Reinforces the underside of a drone's body where engine and payload hang. Datum: the body's axis, x to the drone's left, y to the rear.

- Body: a 1.5 mm nylon skin, flat out to radius 145 mm.
- Four clamps press up against the plate at x = ±77, y = ±95, each 23 mm wide in x and 12 long in y. Each hangs on two M4 screws 12 mm apart in x, in sleeves of 5.9 mm diameter.
- Worst load: 190 N down at each front clamp, in a hard landing.
- Must stay uncovered: cable grommets of 27 mm at (98, 54) and of 15 mm at (98, -56), (±102, -33) and (20, -92); a 16 mm socket at (-20, -92); a fan inlet within 18 mm of (0, 103), with screws 16 mm to each side of its centre in x and y; drains at radii 73 and 86 on bearings 30°, 150°, 210°, 270° and 330°; a controller 118 x 32 mm in the middle.
- 30 a year.

Four clamps pull on a thin nylon skin, and almost everything between them has to stay open. So the plate is a ring with four lands, routed from 2 mm phenolic laminate and bonded to the skin over its whole face. At 30 a year a routed flat sheet needs no tool.

The outline is a circle of radius 143 mm, just inside the belly's flat. Two crossed windows, 226 x 146 and 90 x 248 mm, clear every grommet, drain and screw on the list. Their 12 mm corner radii avoid sharp notches in a brittle laminate. The rim is about 13 mm wide at its narrowest and ties the lands together, so the front clamps' pull spreads round the belly.

Eight 6 mm holes take the sleeves. The nearest window edge is 19 mm from a hole's rim, which leaves solid laminate all round each clamp.

The part in CadQuery (millimetres):

```python
"""Belly plate."""

import cadquery as cq

BELLY_T, BELLY_R = 2, 143
BELLY_WINDOWS = ((226, 146), (90, 248))
RAIL_X = 77
CLAMP_Y = 95
CLAMP_PITCH = 12
LIMITER_HOLE = 6
CORNERS = ((1, 1), (-1, 1), (-1, -1), (1, -1))
RAIL_BOLTS = [(sx * RAIL_X + side * CLAMP_PITCH / 2, sy * CLAMP_Y) for sx, sy in CORNERS for side in (-1, 1)]

wide, tall = (
    cq.Workplane("XY").rect(*size).extrude(BELLY_T) for size in BELLY_WINDOWS
)
window = wide.union(tall).edges("|Z").fillet(12)

plate = (
    cq.Workplane("XY")
    .circle(BELLY_R)
    .pushPoints(RAIL_BOLTS)
    .circle(LIMITER_HOLE / 2)
    .extrude(BELLY_T)
    .cut(window)
)

result = plate
```
